This is the roof of a racing quadcopter. It carries the battery and locks the camera cage. Datum: aircraft centre on the roof's underside; x left, y to the tail.

- Eight M3 posts below: (±11, -75.3), (±10, -44.7), (±10, 30), (±10, 76.8).
- Battery above, 42 x 78 mm, centred at y = 4.5, on a 1 mm pad; it presses with 24 N. Reclosable tape, 19 x 46 mm, stuck to the roof and centred at y = -0.5, holds it down.
- Two cage tabs, 2 x 9.6 mm with square corners, come up at (±10.5, -60.3).
- Camera pivot at y = -63, 11.5 mm below. The lens is 14 mm across, reaches 14.5 mm forward and tilts up 40 degrees.
- A power plug's shell, 8.2 x 15.6 mm, comes up at (0, 57.5), with M2.5 threads 10.25 mm ahead and behind.
- An aerial's stem, 3.7 mm thick, rises past the tail edge at (0, 82.1), leaning 33 degrees to the tail.

Propeller tips sweep at roof height, to within 22.9 mm of the centreline. The roof must protect the lens in a crash. 3,000 a year, used outdoors.

Everything here is an outline or a hole in a flat sheet, so it is routed from 2 mm phenolic laminate. The longest span under the battery is 74.7 mm. Even with all 24 N at mid-span, the 28.6 mm width sees about 24 MPa.

The plate is at most 30.6 mm wide, which leaves 7.6 mm to the propeller tips. It runs forward to y = -80, past the lens at every tilt. A notch 13.6 mm wide, back to y = -66.5, lets the lens rise between two horns.

The screws at (±10, 30) lie under the battery, so they are countersunk flush. The other six have plain 3.2 mm holes. Tab slots are 2.1 x 9.7 mm, with round reliefs because a cutter leaves no square corner. The plug's window has 0.2 mm of play all round, with two 2.7 mm screw holes, so the plug can be released and the roof lifted without its wires. At the tail the edge steps in to y = 78.5, which keeps it just over 1 mm off the aerial's stem. Five small slits complete the plate.

The model, in CadQuery:

```python
"""Top plate."""

import cadquery as cq

CLEAR_M3 = 3.2
CLEAR_M2_5 = 2.7
PLATE_T = 2
NOSE_POST, CAGE_POST, WAIST_POST, TAIL_POST = (11, -75.3), (10, -44.7), (10, 30), (10, 76.8)
TOP_EDGE = [(6.8, -66.5, 3), (6.8, -80, 3.6), (15.3, -80, 4.6), (15.3, -73.5, 4), (14.3, -71, 4), (14.3, 81, 4.2), (6, 81, 2), (4, 78.5, 2)]
SLIT_W, SLIT_L = 1.4, 5.4
SLITS = [(0, -51), (0, -63), (-3.6, -57.5), (3.6, -57.5), (0, -33.5)]
TAB_Y, TAB_L, TAB_PLAY, DOGBONE_R = -60.3, 9.6, 0.1, 0.75
SINK_D = 6.72  # ISO 10642 M3
CAMERA_W = 19  # standard micro camera
PLUG_Y = 57.5
PLUG_SCREWS = 20.5
PLUG_W = 8.2
PLUG_L = 15.6
PLUG_PLAY = 0.2


def pair(*points):
    return [(side * x, y) for x, y in points for side in (1, -1)]


LONG_POSTS = pair(NOSE_POST, CAGE_POST)
PLUG_HOLES = [(0, PLUG_Y + side * PLUG_SCREWS / 2) for side in (-1, 1)]
CHEEK_X = (CAMERA_W + PLATE_T) / 2


def rounded(corners):
    """A polygon of (x, y, radius) corners, PLATE_T thick."""
    shape = cq.Workplane("XY").polyline([c[:2] for c in corners]).close().extrude(PLATE_T)
    for x, y, r in corners:
        if r:
            shape = shape.edges(cq.selectors.NearestToPointSelector((x, y, PLATE_T / 2))).fillet(r)
    return shape


def both_sides(half):
    return rounded(half + [(-x, y, r) for x, y, r in reversed(half)])


def tab_slots():
    w, h = PLATE_T + TAB_PLAY, TAB_L + TAB_PLAY
    slots = cq.Workplane("XY").pushPoints(pair((CHEEK_X, TAB_Y))).rect(w, h).extrude(PLATE_T)
    ends = pair((CHEEK_X, TAB_Y + h / 2 - DOGBONE_R), (CHEEK_X, TAB_Y + DOGBONE_R - h / 2))
    # relief for the tab's square corners
    relief = cq.Workplane("XY").pushPoints(ends).slot2D(w + 2 * DOGBONE_R, 2 * DOGBONE_R).extrude(PLATE_T)
    return slots.union(relief)


# the plug's shell
plug = (
    cq.Workplane("XY")
    .center(0, PLUG_Y)
    .rect(PLUG_W + 2 * PLUG_PLAY, PLUG_L + 2 * PLUG_PLAY)
    .extrude(PLATE_T)
    .edges("|Z")
    .fillet(DOGBONE_R)
)

plate = (
    both_sides(TOP_EDGE)
    .cut(tab_slots())
    .cut(plug)
    .faces(">Z")
    .workplane(origin=(0, 0, 0))
    .pushPoints(SLITS)
    .slot2D(SLIT_L, SLIT_W, 90)
    .cutThruAll()
    .pushPoints(LONG_POSTS + pair(TAIL_POST))
    .hole(CLEAR_M3)
    .pushPoints(pair(WAIST_POST))
    .cskHole(CLEAR_M3, SINK_D, 90)  # flush under the battery
    .pushPoints(PLUG_HOLES)
    .hole(CLEAR_M2_5)
)

result = plate
```
